In a drone motor whose rotor turns outside its stator, fourteen thin magnets need a carrier that also leads their flux from each pole to the next. Heights are from the motor's mounting face. The magnets, with their bond line, reach out to a 30.4 mm circle, from 5.05 to 12.05 mm, and each pole gives about 36 µWb, half of which goes each way. The rotor's aluminium bell enters from above with a 30.37 mm spigot and rests on this part's top at 13.5 mm with a shoulder 33 mm across. Below the magnets, the rotor is balanced with dabs of putty 0.8 mm high. It spins at up to 28,860 rpm, outdoors in dry air, and its weight is carried in flight. The yearly number is 8,000.

The flux decides the wall. Mild steel carries flux well and is cheap, but it saturates from about 1.7 T. The ring is 9.3 mm high, so 18 µWb needs at least 1.14 mm of wall; 1.0 mm would run at 1.94 T. Taking the outside to 33 mm, flush with the bell's shoulder, gives 1.3 mm and 1.49 T. More would only add weight.

It reaches from 4.2 to 13.5 mm. The 0.85 mm below the magnets takes the balancing putty, and the top slips over the bell's spigot with 0.03 mm on the diameter for a bond. A 0.2 mm chamfer inside the top edge leads the spigot in.

Spinning loads the ring lightly. At 3,022 rad/s its own mass gives 7,850 x 0.0158² x 3,022² = 18 MPa, and the magnets raise that to about 25 MPa.

It is turned inside and out from thick-walled S235 tube in one chucking, which keeps bore and outside concentric, then parted off and blackened against rust.

The part in CadQuery (millimetres):

```python
"""Flux ring."""

import cadquery as cq

STATOR_D = 28
MAGNET_T = 1
AIR_GAP = 0.2
RING_D, RING_Z, RING_H = 33, 4.2, 9.3
RING_BORE = STATOR_D + 2 * (AIR_GAP + MAGNET_T)  # the wall that is left returns the magnets' flux without saturating

lead = 0.2

result = (
    cq.Workplane("XY", origin=(0, 0, RING_Z))
    .circle(RING_D / 2)
    .circle(RING_BORE / 2)
    .extrude(RING_H)
    .faces(">Z")
    .edges(cq.selectors.RadiusNthSelector(0))
    .chamfer(lead)
)
```
